- Job: the large wheel of a 3.4:1 reduction in a garden tiller's gearbox.
- Mates with a 14-tooth pinion of module 2.5 and 25 degree pressure angle, at 77.5 mm centres. The pinion is 22 mm wide, has teeth pointed to a ridge at both ends, and slides in from either end while both stand still; it must not jam tooth on tooth.
- Sits on a hexagonal hub, 25.8 mm across flats, with 12 mm of length for each gear. Washers or the next gear hold it endways.
- Load: 142 Nm at about 300 rpm, so 2.4 kN at the teeth.
- Runs in grease in a closed case. Centres vary a little, as the case is pressed sheet; allow 0.4 mm of backlash in the mesh.
- 24,000 a year, four to a machine.

48 teeth give 48/14 = 3.43:1 and fit the 77.5 mm centres exactly. The gear is 125 mm over the tips and 12 mm wide, the length of its seat. Each tooth is 0.2 mm thin, which is this gear's half of the backlash.

Sliding engagement settles the tooth ends. A 90 degree vee, 3.5 mm deep, is cut into both ends of every gap, so each tooth ends in a ridge. A pinion tooth that meets it slides off to one side and turns the gear until it drops in. The cost is contact width: at the pitch circle the vees take about 2 mm from each end, leaving 8 mm of full flank for the 2.4 kN.

That pressure and the knocks of engagement call for a hard skin on a tough core, so the material is 16MnCr5, case-hardened. The blank is a laser-cut disc. A 26 mm hexagon is broached through it, 0.2 mm over the hub, to carry the torque without a key. The teeth are hobbed and then pointed.

CAD program (CadQuery, mm):

```python
"""Gear."""

from math import acos, cos, degrees, pi, radians, sin, sqrt, tan
import cadquery as cq


def polar(r, angle):
    return r * cos(radians(angle)), r * sin(radians(angle))


MODULE, PRESSURE, BACKLASH, GEAR_W = 2.5, 25, 0.4, 12
GEAR_Z = 48
DRIVE_HEX = 26


def gear_outline(teeth):
    """Involute teeth, the first on +x."""
    pitch, alpha = MODULE * teeth / 2, radians(PRESSURE)
    base, tip, root = pitch * cos(alpha), pitch + MODULE, pitch - 1.25 * MODULE
    middle = (root + tip) / 2

    def half(r):
        roll = acos(base / r)
        return degrees((pi * MODULE - BACKLASH) / 4 / pitch + tan(alpha) - alpha - tan(roll) + roll)

    outline = cq.Workplane("XY").moveTo(*polar(root, -half(root)))
    for a in (k * 360 / teeth for k in range(teeth)):
        outline = (
            outline
            .threePointArc(polar(middle, a - half(middle)), polar(tip, a - half(tip)))
            .threePointArc(polar(tip, a), polar(tip, a + half(tip)))
            .threePointArc(polar(middle, a + half(middle)), polar(root, a + half(root)))
            .threePointArc(polar(root, a + 180 / teeth), polar(root, a + 360 / teeth - half(root)))
        )
    return outline.close()


def lead_in(teeth):
    """Depth of the 90 degree vee along each tooth gap, and the radii between which its point runs."""
    tip = MODULE * (teeth / 2 + 1)
    return tip * sin(pi / teeth) - 0.1, tip - 2.25 * MODULE + 2, tip + 5


teeth = GEAR_Z
width = GEAR_W
flats = DRIVE_HEX

depth, inner, outer = lead_in(teeth)
vee = (
    cq.Workplane("XY", origin=(0, 0, -0.5))
    .center((inner + outer) / 2, 0)
    .slot2D(outer - inner + 2 * (depth + 0.5), 2 * (depth + 0.5))
    .extrude(depth, taper=45)
    .val()
)
ends = (vee, vee.mirror("XY", (0, 0, width / 2)))

gear = gear_outline(teeth).extrude(width)
gear = gear.cut(cq.Workplane("XY").polygon(6, 2 * flats / sqrt(3)).extrude(width))
for first in (0.5, 1.5):
    vees = [
        end.rotate((0, 0, 0), (0, 0, 1), (first + k) * 360 / teeth)
        for end in ends
        for k in range(0, teeth, 2)
    ]
    gear = gear.cut(cq.Compound.makeCompound(vees))

result = gear
```
